The wrist bend of a robot is driven from a motor at the elbow, through a pinion and a gear on a long shaft. This note covers the pinion.

The motor gives 12 N m, 30 at peak, at up to 4,000 rpm. From its mounting face, the shaft runs from a shoulder at 8 to 32. It is 24 in diameter, with an 8 × 7 × 18 key at 11 to 29 that stands out 3 and an M6 thread in the end. The gear has 68 teeth of module 2, lies at 43 to 59, and its axis is 93 mm away. The pinion turns in a pocket of 60 diameter that ends at 70.

Grease is sealed in. The teeth can't be ground after heat treatment. Quantity: 3,000 a year.

With 93 mm between the axes, 25 teeth remain for the pinion. Their tips are 54 across and clear the pocket by 3.

The teeth are 18 wide, one more than the gear at each end, so a small error in height costs no contact. A 40 hub reaches from the shaft's shoulder to the teeth and has 4.3 of wall outside the keyway's corners.

The bore is blind at 35. An M6 screw through the rest clamps the pinion to the shaft, and its head ends 4 before the pocket's floor.

The blank is turned from 16MnCr5, hobbed, keyseated and case-hardened, and the bore is ground last. In a plain blind bore the keyway would end at 30 against solid metal, and its tool couldn't run out. So a groove of 32 diameter, which clears the keyway's corners at 31.4, is turned from 30 to the bore's floor; it leaves the hub 4 of wall, and the grinding wheel runs out there too. At peak the teeth carry 30 / 0.025 = 1.2 kN. They are cut 0.065 thin, 0.04 for backlash and 0.025 to allow for the quench.

The part in CadQuery (millimetres):

```python
"""J5 pinion."""

import math
import cadquery as cq

LEAD = 0.5  # lead-in chamfers
SHAFT, REACH = 24, 32
SHAFT_SHOULDER = 8
KEY = (8, 7, 18)  # DIN 6885-1: width, height, length
KEY_DEPTH = {5: 3, 6: 3.5, 7: 4, 8: 5}  # in the shaft, by height
BACKLASH, QUENCH_ALLOWANCE = 0.02, 0.001
GROOVE_D, GROOVE_END = 32, 35  # at the bore's floor, where the keyseating tool and the grinding wheel run out
HUB_D, SCREW_HOLE = 40, 6.6
MODULE, TEETH, BAND = 2, 25, (42, 60)


def polar(r, angle):
    return r * math.cos(math.radians(angle)), r * math.sin(math.radians(angle))


def keyway_top(key, d):
    return d / 2 + key[1] - KEY_DEPTH[key[1]] + 0.2


def half_tooth(module, teeth, r, backlash=BACKLASH):
    """Half the angle that a 20 degree involute tooth spans at a radius."""
    pitch_r, pressure = module * teeth / 2, math.radians(20)
    roll = math.acos(min(pitch_r * math.cos(pressure) / r, 1))
    return math.degrees((math.pi / 2 - backlash) / teeth + math.tan(pressure) - pressure - math.tan(roll) + roll)


def toothed(module, teeth, start, end, backlash=BACKLASH):
    """A spur gear's body, with a tooth on +x."""
    root, tip = module * (teeth / 2 - 1.25), module * (teeth / 2 + 1)
    foot = module * teeth / 2 * math.cos(math.radians(20))
    middle = 0.6 * foot + 0.4 * tip

    def at(r, side, tooth):
        return polar(r, 360 * tooth / teeth + side * half_tooth(module, teeth, r, backlash))

    profile = cq.Workplane("XY", origin=(0, 0, start)).moveTo(*at(root, -1, 0))
    for k in range(teeth):
        if k:
            profile = profile.lineTo(*at(root, -1, k))
        profile = (
            profile.lineTo(*at(foot, -1, k))
            .threePointArc(at(middle, -1, k), at(tip, -1, k))
            .lineTo(*at(tip, 1, k))
            .threePointArc(at(middle, 1, k), at(foot, 1, k))
            .lineTo(*at(root, 1, k))
        )
    return profile.close().extrude(end - start)


def thinning(teeth):
    """Of each tooth of a spur gear that is quenched, in modules."""
    return BACKLASH + QUENCH_ALLOWANCE * teeth / 2


bore_end = REACH + 1
keyway_end = bore_end - 3  # in a blind bore it stops at the groove

hub = cq.Workplane("XY", origin=(0, 0, SHAFT_SHOULDER)).circle(HUB_D / 2).extrude(BAND[0] - SHAFT_SHOULDER)
keyway = cq.Workplane("XY", origin=(0, 0, SHAFT_SHOULDER)).box(
    keyway_top(KEY, SHAFT), KEY[0], keyway_end - SHAFT_SHOULDER, centered=(False, True, False)
)
groove = cq.Workplane("XY", origin=(0, 0, keyway_end)).circle(GROOVE_D / 2).extrude(GROOVE_END - keyway_end)

result = (
    toothed(MODULE, TEETH, *BAND, thinning(TEETH))
    .union(hub)
    .faces("<Z")
    .workplane(centerOption="ProjectedOrigin", origin=(0, 0, 0))
    .cboreHole(SCREW_HOLE, SHAFT, bore_end - SHAFT_SHOULDER)
    .faces("<Z")
    .edges()
    .chamfer(LEAD)
    .cut(keyway)
    .cut(groove)
)
```
